- Keeps walls and furniture away from the outward half of one rotor on a toy quadcopter of about 65 g.
- Datum: the rotor's axis and the seam between the two body shells; x points outward.
- Propeller: radius 52 mm, blades between 19 and 24.5 mm above the seam. It can rise by 0.25 mm.
- Rotor pod: radius 12 mm at the seam.
- A slot in the pod is open outward. It reaches from the seam to 1.1 mm below it, in to x = 4.95 mm, and 11 mm to each side.
- Two 1.4 mm screws cross the slot from below at x = 6.7 mm, 9.2 mm to each side.
- Customers break these and must be able to replace one from outside.
- A bump should not bring any of it into the blades. Every gram sits at the aircraft's edge and slows its flips.
- 400,000 a year, in a cheap toy.

The rim is a half circle of 58.7 mm inner radius, 6.7 mm clear of the blade tips and level with them, so a wall meets it first. It is 3.8 mm wide in the middle and 2.1 mm toward its ends, which finish in round knobs with no sharp corner. The knobs reach further in than the rim, to 4.85 mm from the blade tips.

Three spokes carry it. They sag on their way up, to pass under the blades. Each is 1.6 mm wide, 3.2 mm deep at the root, where a bump bends it most, and 1.8 mm at the rim. PP bends without snapping, and the whole guard is one moulding.

Inboard, a flat yoke 0.9 mm thick slides into the slot with 0.2 mm of play. It has an eye for each screw and chamfered leading edges. A band against the pod ties the spokes' roots together.

The weak spot is stiffness. I estimate that 0.3 N on the rim brings a spoke to the blades, so harder bumps still stop the rotor. That is the price of the low mass, and is to be tested.

The part in CadQuery (millimetres):

```python
"""Guard."""

import math
import cadquery as cq

DRAFT = 0.7
PLAY = 0.1
POD_R = 12
EAR_R = 11.4
EAR_ANGLE = 54
RIM_INNER_R, RIM_Z, RIM_SPAN = 58.7, 24.5, 180
RIM_W, RIM_END_W, RIM_H, RIM_EDGE_R = 3.8, 2.1, 2.1, 0.4
KNOB_D = 5.8
SPOKE_W, SPOKE_DEPTH, SPOKE_ANGLE, SPOKE_ROOT_ANGLE = 1.6, (3.2, 1.8), 51, 26  # deep at the root, where a bump bends it most
SPOKE_Z, SPOKE_END_Z, SPOKE_SAG = 1, 23.9, 4.3
BAND_T, BAND_TOP, BAND_ANGLE = 1.1, 2.8, 33
EYE_D = 3.3
EYE_T = 0.9
YOKE_W = 2.6
YOKE_LEAD_IN = 0.25
CLEAR_D = 1.6


def polar(radius, degrees):
    return radius * math.cos(math.radians(degrees)), radius * math.sin(math.radians(degrees))


EARS = [polar(EAR_R, s * EAR_ANGLE) for s in (1, -1)]


def spoke_line(root_angle, rim_angle):
    """The centre line of a spoke, which sags under the blades on its way up to the rim."""
    root = cq.Vector(*polar(POD_R + PLAY + BAND_T / 2, root_angle), SPOKE_Z)
    end = cq.Vector(*polar(RIM_INNER_R + SPOKE_DEPTH[1] / 2 + PLAY, rim_angle), SPOKE_END_Z)
    return cq.Edge.makeThreePointArc(root, (root + end) * 0.5 - cq.Vector(0, 0, SPOKE_SAG), end)


def sector(inner, outer, angle, z=0):
    """The outline of a piece of a ring at height z, so many degrees to each side of x."""
    return (
        cq.Workplane("XY", origin=(0, 0, z))
        .moveTo(*polar(outer, -angle))
        .threePointArc(polar(outer, 0), polar(outer, angle))
        .lineTo(*polar(inner, angle))
        .threePointArc(polar(inner, 0), polar(inner, -angle))
        .close()
    )


def yoke():
    """The flat bow that the pod's two ear screws clamp. Its leading edge and its eyes are chamfered."""
    outer, lead_in = POD_R - 2 * PLAY, YOKE_LEAD_IN
    inner = outer - YOKE_W
    bow = (
        cq.Workplane("XZ")
        .polyline([(inner + lead_in, 0), (outer, 0), (outer, -EYE_T), (inner + lead_in, -EYE_T), (inner, lead_in - EYE_T), (inner, -lead_in)])
        .close()
        .revolve(2 * EAR_ANGLE, (0, 0, 0), (0, 1, 0))
        .rotate((0, 0, 0), (0, 0, 1), -EAR_ANGLE)
    )
    bridge = sector(EAR_R, POD_R + PLAY + BAND_T / 2, BAND_ANGLE - 1).extrude(-EYE_T)
    eyes = cq.Workplane("XY").pushPoints(EARS).circle(EYE_D / 2).extrude(-EYE_T).edges("%CIRCLE").chamfer(lead_in)
    return eyes.union(bow).union(bridge).pushPoints(EARS).hole(CLEAR_D)


def spoke(line):
    sections = []
    for k in range(25):
        way = line.tangentAt(k / 24)
        flare = 1 + 1.4 * max(0, (k - 21) / 3) ** 2
        plane = cq.Plane(line.positionAt(k / 24), xDir=cq.Vector(0, 0, 1).cross(way), normal=way)
        wide, high = SPOKE_W / 2 * flare, (SPOKE_DEPTH[0] + (SPOKE_DEPTH[1] - SPOKE_DEPTH[0]) * k / 24) / 2
        points = [plane.toWorldCoords((wide * math.sin(a * math.pi / 4), high * math.cos(a * math.pi / 4))) for a in range(8)]
        sections.append(cq.Wire.assembleEdges([cq.Edge.makeSpline(points, periodic=True, parameters=list(range(9)))]))
    return cq.Solid.makeLoft(sections)


inner = POD_R + PLAY

# Flat rim, slimmer toward its ends, with a knob at each
half = RIM_SPAN / 2
result = (
    cq.Workplane("XY", origin=(0, 0, RIM_Z - RIM_H / 2))
    .moveTo(*polar(RIM_INNER_R + RIM_END_W, -half))
    .threePointArc(polar(RIM_INNER_R + RIM_W, 0), polar(RIM_INNER_R + RIM_END_W, half))
    .lineTo(*polar(RIM_INNER_R, half))
    .threePointArc(polar(RIM_INNER_R, 0), polar(RIM_INNER_R, -half))
    .close()
    .extrude(RIM_H)
    .pushPoints([polar(RIM_INNER_R + RIM_END_W / 2, s * half) for s in (1, -1)])
    .circle(KNOB_D / 2)
    .extrude(RIM_H)
    .edges("|Z")
    .fillet(RIM_EDGE_R)
    .faces("|Z")
    .edges()
    .fillet(RIM_EDGE_R)
)

# Spokes, flared into the rim
for s in (-1, 0, 1):
    result = result.union(cq.Workplane(obj=spoke(spoke_line(s * SPOKE_ROOT_ANGLE, s * SPOKE_ANGLE))))

# Band round the pod, and the yoke with an eye at each end
band = (
    sector(inner, inner + BAND_T, BAND_ANGLE, -EYE_T)
    .extrude(BAND_TOP + EYE_T, taper=DRAFT)
    .faces(">Z")
    .edges()
    .fillet(0.35)
)
result = result.union(band).union(yoke())
```
